In a finger-worn lift, an air pouch pulls each driven knee inward through a cloth strap. The part wanted here joins strap, hinge and lower link at that knee.

Datum: the knee fold on the film's face; x outward along the lower link, y along the fold, z away from the link.
- Lower link: flat, 18 mm wide, at z = −1.4, ending at x = 5.
- Hinge film: lies on z = 0 from x = 1.7 outward under a cover plate, and leaves it 11 mm wide.
- Upper link: two ears, 0.8 mm thick and 3.2 mm wide at y = ±7.4, turn through 64° about an axis at x = 0.6, z = 0.75. Their end edges are 0.75 mm from that axis.
- Two M1.6 bolts at x = 3.3, y = ±7.
- Strap: 10.8 mm wide, two plies of 0.3 mm cloth, ending in a bead 1.4 mm thick. It arrives from the −x side, rising from the link at about 39° with the lift at its lowest and 89° at its highest; its plies spread by 20° to either side on their way to the pouch. It must not be cut or clamped.

The strap may pull with 140 N, with the lift at its lowest. Sixty a year.

The strap has to pass under the hinge, so the seat becomes a bridge. It stands on two solid lands, which take the bolts, with a channel of 11.2 × 0.65 mm between them. The doubled strap slips through; the 1.4 mm bead can't, and rests in a pocket behind a lip rounded to 0.3 mm. The strap turns round a nose of 1 mm radius, with no hole in the cloth.

Two places would cut the strap if they were left square. Rounded along its straight run alone, the lip would stay sharp beyond y = ±5.1, under the last 0.3 mm of each side of the strap: its rounding runs on, at 0.3 mm, round both corners of the pocket, to within 0.02 mm of the channel's walls. Near the top of the lift the inner ply leans up to 19° past upright, onto the edge above the nose at x = −0.6, z = 0.6: that edge is rounded to 0.3 mm too.

Above the channel only 0.75 mm of metal is left, over an 11.2 mm span. I estimate some 270 MPa there at 140 N, still to be tested. 6061-T6 yields at about 275 MPa, so I use 7075-T6, at about 500.

On top, a round groove of 0.75 mm radius holds the ears at any angle. Its outer wall is cut away over the middle 11.6 mm to let the film out. These are small, exact radii in a strong metal, so the part is milled.

CAD program (FreeCAD, mm):

```python
"""Knee seat. It stands on two lands, so that the knee bolts clamp nothing soft. The pouch's strap turns round its nose, runs through its channel, and ends in a bead in its pocket."""

from math import asin, cos, degrees, radians, sin, sqrt
import FreeCAD as App
import Part
from FreeCAD import Vector

CLEAR_D = 1.8
PLATE_T, FILM_T, OUTER_T = 0.4, 0.05, 0.8  # the upper links have a thicker outer plate
STACK = 2 * PLATE_T + FILM_T
LEG_W = 18
LINK = 14.7
TIP_R = 1
POSE = 55
TAB_L = 5
KNEE_BOLT_AT = 3.3
DRIVEN_PITCH = 14  # the bolts of the left and right knees stand wider, since the straps run between them
KNEE_GAP = 1.7
EAR_W = 3.2
SEAT_T, GROOVE_R, GROOVE_WALL, GROOVE_H, NOSE_R = 1.4, 0.75, 0.45, 0.6, 1
CHANNEL_W, CHANNEL_H, POCKET_AT, POCKET_R, LIP_R = 11.2, 0.65, 3.5, 0.5, 0.3  # the strap's way under the seat, the pocket for its bead, and the edge between them
KNEE_LIFT = STACK / 2 + SEAT_T + FILM_T / 2  # the knee fold lies so far inside the lower link
LOWER_SLOPE = POSE - degrees(asin(KNEE_LIFT / LINK))
KNEE_TURN = LOWER_SLOPE + POSE
EAR_MID = (FILM_T + OUTER_T) / 2  # the groove's centre lies in the middle of the outer plate, and its bottom is level with the seat's face
GROOVE_ALONG = (GROOVE_R - FILM_T / 2 - EAR_MID * cos(radians(KNEE_TURN))) / sin(radians(KNEE_TURN))
GROOVE_X = EAR_MID * sin(radians(KNEE_TURN)) - GROOVE_ALONG * cos(radians(KNEE_TURN))
NOSE_X, NOSE_Z = GROOVE_X - GROOVE_R - GROOVE_WALL + NOSE_R, CHANNEL_H - SEAT_T + NOSE_R  # the centre of the seat's nose

under = CHANNEL_H - SEAT_T
diagonal = sqrt(0.5)


def knee_seat_block():
    """A milled block between the film and the lower link. The upper link stands in its groove."""
    front = NOSE_X - NOSE_R
    groove_half = sqrt(GROOVE_R**2 - (GROOVE_R - GROOVE_H)**2)

    def at(x, z):
        return Vector(x, -LEG_W / 2, z)

    nose = Part.Arc(
        at(NOSE_X, under),
        at(NOSE_X - NOSE_R * diagonal, NOSE_Z - NOSE_R * diagonal),
        at(front, NOSE_Z),
    ).toShape()
    wall = Part.makePolygon([at(front, NOSE_Z), at(front, GROOVE_H - LIP_R)])
    # the edge above the nose, onto which the strap's inner ply leans when the lift is high
    edge = Part.Arc(
        at(front, GROOVE_H - LIP_R),
        at(front + LIP_R * (1 - diagonal), GROOVE_H - LIP_R * (1 - diagonal)),
        at(front + LIP_R, GROOVE_H),
    ).toShape()
    top = Part.makePolygon([at(front + LIP_R, GROOVE_H), at(GROOVE_X - groove_half, GROOVE_H)])
    groove = Part.Arc(
        at(GROOVE_X - groove_half, GROOVE_H),
        at(GROOVE_X, 0),
        at(GROOVE_X + groove_half, GROOVE_H),
    ).toShape()
    rest = Part.makePolygon([
        at(GROOVE_X + groove_half, GROOVE_H),
        at(KNEE_GAP, GROOVE_H),
        at(KNEE_GAP, 0),
        at(TAB_L, 0),
        at(TAB_L, -SEAT_T),
        at(NOSE_X, -SEAT_T),
        at(NOSE_X, under),
    ])
    profile = Part.Face(Part.Wire([nose] + wall.Edges + [edge] + top.Edges + [groove] + rest.Edges))
    block = profile.extrude(Vector(0, LEG_W, 0))

    corners = [e for e in block.Edges
               if abs(e.CenterOfMass.x - TAB_L) < 1e-5 and abs(e.Length - SEAT_T) < 1e-5]
    block = block.makeFillet(TIP_R, corners)
    for y in (DRIVEN_PITCH / 2, -DRIVEN_PITCH / 2):
        block = block.cut(Part.makeCylinder(CLEAR_D / 2, 3 * SEAT_T, Vector(KNEE_BOLT_AT, y, -2 * SEAT_T)))

    # the film's way out of the groove
    way_w = LEG_W - 2 * EAR_W
    block = block.cut(Part.makeBox(TAB_L, way_w, GROOVE_H, Vector(GROOVE_X, -way_w / 2, 0)))
    return block.removeSplitter()


def lip_profile(y):
    """What the rounding takes off the edge between the channel and the pocket."""
    inner = Vector(POCKET_AT - LIP_R, y, under)
    sharp = Vector(POCKET_AT, y, under)
    upper = Vector(POCKET_AT, y, under + LIP_R)
    middle = Vector(POCKET_AT - LIP_R * (1 - diagonal), y, under + LIP_R * (1 - diagonal))
    return Part.Face(Part.Wire([
        Part.LineSegment(inner, sharp).toShape(),
        Part.LineSegment(sharp, upper).toShape(),
        Part.Arc(upper, middle, inner).toShape(),
    ]))


part = knee_seat_block()
part = part.cut(Part.makeBox(TAB_L, CHANNEL_W, CHANNEL_H, Vector(NOSE_X, -CHANNEL_W / 2, -SEAT_T)))
part = part.removeSplitter()

pocket = Part.makeBox(TAB_L, CHANNEL_W, SEAT_T, Vector(POCKET_AT, -CHANNEL_W / 2, -SEAT_T))
pocket_corners = [e for e in pocket.Edges
                  if abs(e.CenterOfMass.x - POCKET_AT) < 1e-5 and abs(e.Length - SEAT_T) < 1e-5]
part = part.cut(pocket.makeFillet(POCKET_R, pocket_corners)).removeSplitter()

lip_w = CHANNEL_W - 2 * POCKET_R
part = part.cut(lip_profile(-lip_w / 2).extrude(Vector(0, lip_w, 0))).removeSplitter()
between_lands = Part.makeBox(LEG_W, CHANNEL_W, LEG_W, Vector(-LEG_W / 2, -CHANNEL_W / 2, -LEG_W / 2))
for side in (1, -1):  # the lip's rounding runs on round the pocket's corners, until it has all but run out at the channel's walls
    corner_y = side * (CHANNEL_W / 2 - POCKET_R)
    corner = lip_profile(corner_y).revolve(Vector(POCKET_AT + POCKET_R, corner_y, 0), Vector(0, 0, -side), 75)
    part = part.cut(corner.common(between_lands))  # the lands stay whole

result = part.removeSplitter()
Part.show(result)
```
